This part links the shoulder and elbow of a robot arm that carries 5 kg at its tool.

- At each end it is bonded over a collar with an 83.75 mm nose, 22 mm long, and butts on the collar's shoulder. The two shoulders face each other 273 mm apart.
- Bending moment up to 150 N m, and the same in torsion. The tool is about 0.9 m from the shoulder, so stiffness counts for more than strength.
- Four wires run loose inside.
- The outside is seen and touched, and must be smooth and resist workshop oil.
- Weight counts, since the shoulder motor lifts it.
- 60 a year.

A thin round tube is equally stiff in every bending direction, good in torsion, and leaves the inside free for wires. With an 84 mm bore for the bonded noses and a 3 mm wall, it is 90 mm outside.

150 N m gives 150,000 / 17,260 = 9 MPa in bending. Even if that moment ran the whole length, the tube would bend by only 150,000 x 273 / (69,000 x 776,700) = 0.0008 rad, about half a millimetre at the tool.

6063-T6 is a common alloy for extruded tube and anodises well. The part is sawn to 273 mm and anodised, with no holes. Each bond has π x 84 x 22 = 5,800 mm², so the full torque shears the adhesive at 0.6 MPa. The 0.25 mm play leaves room for the adhesive, but not for every raw bore: extruded tube of this size can be about half a millimetre off, and a tight one would not go over the noses. So both ends are gauged before anodising, and a bore under 84 mm is turned out to 84 mm, 23 mm deep. A wide bore leaves a gap of up to 0.4 mm all round, which takes a gap-filling epoxy, with the collars centred in a jig while it sets.

The part in CadQuery (millimetres):

```python
"""Small upper arm tube."""

import cadquery as cq

PORT_X = 70  # shoulder and elbow
UPPER = 425  # shoulder to elbow
TUBE_D = 90
TUBE_WALL = 3
COLLAR = 6


def tube_span():
    """Where a link's tube starts and ends, from the axis before it."""
    return PORT_X + COLLAR, UPPER - PORT_X - COLLAR


def make_link_tube():
    start, end = tube_span()
    return (
        cq.Workplane("XY")
        .circle(TUBE_D / 2)
        .circle(TUBE_D / 2 - TUBE_WALL)
        .extrude(end - start)
    )


result = make_link_tube()
```
